The calf cuff of a knee exoskeleton is a 3 mm ABS shell with narrow bands round the leg. Its upper band needs stiffening, so that 116 N on the cuff reaches the screws that hold it. Quantity: six a year.

- Coordinates on the flat shell: u along the leg, v round it.
- Four M4 screws pass through shell and stiffener at u −164 and −151, v 7 and 21.
- The shell is flat from v = 0 to 28, then bends 54° at 42 mm outer radius, runs flat for 7, bends 48° at 30, runs flat for 7 and bends 46° at 47. The second and third bends are skewed by −2° and a further −5° about u = 0, where the flats of 7 are measured. In the upper band the flat before the third bend is about 18 long.
- The band lies between u −192 and −134 at v = 45, and between −155 and −106 at v = 114.
- A 5 mm foam liner covers the inner face, with the leg on it.

The leg is just behind 5 mm of foam, so the stiffener has to be thin. A 1 mm strip of 7075, bonded to the inside of the band, is enough to change it. With moduli of 72 and 2.2 GPa, the bonded pair is, over the strip's width, about seven times as stiff in bending as 3 mm of ABS alone.

It is cut flat and rolled to the shell's inner face. It follows the flat seat and the first two bends and ends on the flat after them, about 3 mm short of the third. Its tip is at v = 114 on its own blank, which is 118 on the shell's.

Bending is greatest at the screws and fades toward the free end, so the strip tapers from 28 mm at the seat to 10 mm at its tip. It stays inside the band's edges all along, and its corners are rounded.

The four 4.5 mm holes put it under the same screws as the shell. The force therefore passes from metal to screw, and not only through the plastic.

The part in build123d (millimetres):

```python
"""Upper calf stay.

On the flat seat x is u and y is v. z = 0 is the shell's outside, and the leg lies toward -z.
The outline is drawn on the stay's own blank, which is shorter round the bends than the shell's.
"""

from math import degrees, radians
from build123d import *

TUBE_TRAVEL = 30  # lengthens the slot in the cuff's lower seat, which this stay doesn't have
CLEAR = {2.5: 2.9, 3: 3.4, 4: 4.5, 5: 5.5}
THIGH_SHELL_Z = -2
BLOCK_SCREW_Y = 7.5
LOWER_BLOCK_X, LOWER_BLOCK_L, UPPER_BLOCK_X, UPPER_BLOCK_L = -126, 32, -168, 20
ARM_Z0 = -3
CUFF_ROW, CUFF_PITCH, CUFF_ROWS, CUFF_SCREW_Y = 98, 13, 3, 7  # rows of screw holes in the arm that carries the cuff; this stay's holes follow the first two
ARM_ROWS = [(CUFF_ROW + CUFF_PITCH * k, y) for k in range(CUFF_ROWS) for y in (-CUFF_SCREW_Y, CUFF_SCREW_Y)]
COLLAR_X = 243
COLLAR_L = 32
COLLAR_SHELL_Y = -7
COLLAR_SHELL_X = (5, 27)
SHELL_T = 3
SEAT_W = 28
THIGH_CUFF_AT, CALF_CUFF_AT = Pos(-66, -SEAT_W / 2, THIGH_SHELL_Z), Pos(262, -SEAT_W / 2, ARM_Z0)
THIGH_FOLDS = [(0, 0, 25, 45), (SEAT_W, 0, 53, 63), (7, -3, 58, 70), (7, -3, 70, 66)]
CALF_FOLDS = [(0, 0, 25, 35), (SEAT_W, 0, 54, 42), (7, -2, 48, 30), (7, -5, 46, 47), (7, -4, 44, 40)]
THIGH_STAY_T, CALF_STAY_T = 1.5, 1
LOWER_THIGH_STAY = [(-32, 1, 6), (-32, 55, 60), (-48, 170, 4), (-58, 170, 4), (-62, 55, 60), (-56, 1, 6)]
UPPER_THIGH_STAY = [(-84, 1, 6), (-84, 32, 10), (-138, 47, 20), (-138, 177, 4), (-148, 177, 4), (-168, 30, 35), (-108, 1, 20)]
UPPER_CALF_STAY = [(-143, 1, 6), (-141, 55, 30), (-123, 112, 4), (-133, 114, 4), (-168, 45, 40), (-171, 1, 6)]
LOWER_CALF_STAY = [(14, 1, 4), (14, 14, 10), (-39, 107, 4), (-48, 103, 4), (-20, 24, 12), (-50, 13, 4), (-50, 1, 4)]


def rounded_outline(corners):
    """A face from corners (x, y, radius)."""
    with BuildSketch() as sketch:
        with BuildLine():
            Polyline([c[:2] for c in corners], close=True)
        make_face()
        for x, y, radius in corners:
            if radius:
                fillet(sketch.vertices().sort_by_distance((x, y, 0))[0], radius)
    return sketch.sketch


def course(folds, depth):
    """For each fold, where it starts in the blank and on the form, for the layer at that depth under the shell's outside."""
    flat, bent, starts = [Location()], [Location()], []
    for gap, skew, angle, radius in folds:
        step = Pos(0, gap, 0) * Rot(0, 0, skew)
        starts.append((flat[-1] * step, bent[-1] * step))
        flat.append(starts[-1][0] * Pos(0, radians(angle) * (radius - depth), 0))
        bent.append(starts[-1][1] * Pos(0, 0, -radius) * Rot(-angle, 0, 0) * Pos(0, 0, radius))
    return [(flat[1].inverse() * a, bent[1].inverse() * b, *fold[2:]) for (a, b), fold in zip(starts, folds)]


def zone_of(zones, u, v):
    """The last fold that the point has reached, and the point as seen from that fold's start."""
    for zone in reversed(zones):
        p = (zone[0].inverse() * Pos(u, v)).position
        if p.Y > 0:
            break
    return zone, p


def on_form(zones, depth, u, v):
    """The place on the shell's outside over the point u, v of a layer's blank."""
    (_, start, angle, radius), p = zone_of(zones, u, v)
    wound = min(max(p.Y, 0), radians(angle) * (radius - depth))
    return start * Pos(p.X, 0, -radius) * Rot(-degrees(wound / (radius - depth)), 0, 0) * Pos(0, p.Y - wound, radius)


def draped(blank, folds, under, thickness, seat_u=-10, pitch=5):
    """The blank bent over the form, its outside that far under the shell's outside. It crosses the flat seat at seat_u."""
    depth, u0, u1, overhang = under + thickness / 2, -225, 30, 70
    zones = course(folds, depth)
    across = lambda place: Face(Wire.make_polygon([(place * Pos(u, 0, -z)).position for u, z in ((u0, under), (u1, under), (u1, under + thickness), (u0, under + thickness))]))
    ends = [start * Pos(0, 0, -radius) * Rot(-angle, 0, 0) * Pos(0, 0, radius) for _, start, angle, radius in zones]
    starts = [zone[1] for zone in zones]
    with BuildPart() as sheet:
        for _, start, angle, radius in zones:
            revolve(across(start), Axis((start * Pos(0, 0, -radius)).position, -start.x_axis.direction), angle)
        for a, b in zip([starts[0] * Pos(0, -overhang, 0), *ends], [*starts, ends[-1] * Pos(0, overhang, 0)]):
            flat = Face(Wire.make_polygon([(place * Pos(u, 0, -under)).position for place, u in ((a, u0), (a, u1), (b, u1), (b, u0))]))
            extrude(flat, thickness, dir=-a.z_axis.direction)
    solid = sheet.part.solid()
    for wire in (blank.face().outer_wire(), *blank.face().inner_wires()):
        count = round(wire.length / pitch)
        places = [on_form(zones, depth, *tuple(wire @ (k / count))[:2]) for k in range(count)]
        rails = [Edge.make_spline([(p * Pos(0, 0, -z)).position for p in places], periodic=True, parameters=list(range(count + 1))) for z in (under - 1, under + thickness + 1)]
        parts = solid.split(Face.make_surface_from_curves(*rails), keep=Keep.ALL)
        solid = next(s for s in parts if s.is_inside((seat_u, SEAT_W / 2, -depth)))
    return solid


def seat_holes(cuff_at, screws, travel=0):
    """(u, v, length) of holes, or of slots, in a cuff's seat."""
    return [(x - cuff_at.position.X, y - cuff_at.position.Y, travel) for x, y in screws]


def seat_cuts(ports, d):
    with BuildSketch() as sketch:
        for u, v, length in ports:
            with Locations((u, v)):
                SlotOverall(length + d, d) if length else Circle(d / 2)
    return sketch.sketch


THIGH_SHELL_SCREWS = [(x, y) for x in (LOWER_BLOCK_X + LOWER_BLOCK_L / 2, UPPER_BLOCK_X + UPPER_BLOCK_L / 2) for y in (-BLOCK_SCREW_Y, BLOCK_SCREW_Y)]
ARM_SHELL_SCREWS = ARM_ROWS[:4]
THIGH_PORTS = seat_holes(THIGH_CUFF_AT, THIGH_SHELL_SCREWS)
COLLAR_SLOT = COLLAR_SHELL_X[1] - COLLAR_SHELL_X[0] + TUBE_TRAVEL - CLEAR[4] + 4  # slot in the cuff's lower seat, not in this stay
CALF_PORTS = seat_holes(CALF_CUFF_AT, ARM_SHELL_SCREWS) + seat_holes(CALF_CUFF_AT, [(COLLAR_X + (COLLAR_L - TUBE_TRAVEL) / 2, COLLAR_SHELL_Y)], COLLAR_SLOT)
STAYS = {"Lower thigh stay": (THIGH_FOLDS, LOWER_THIGH_STAY, THIGH_PORTS[:2], THIGH_STAY_T), "Upper thigh stay": (THIGH_FOLDS, UPPER_THIGH_STAY, THIGH_PORTS[2:], THIGH_STAY_T),
         "Upper calf stay": (CALF_FOLDS, UPPER_CALF_STAY, CALF_PORTS[:4], CALF_STAY_T), "Lower calf stay": (CALF_FOLDS, LOWER_CALF_STAY, CALF_PORTS[4:], CALF_STAY_T)}


def stay(folds, corners, ports, thickness):
    with BuildPart() as part:
        add(draped(rounded_outline(corners), folds, SHELL_T, thickness, seat_u=ports[0][0], pitch=2.5))
        extrude(seat_cuts(ports, CLEAR[4]), SHELL_T + thickness, dir=(0, 0, -1), mode=Mode.SUBTRACT)
    return part.part


result = stay(*STAYS['Upper calf stay'])
```
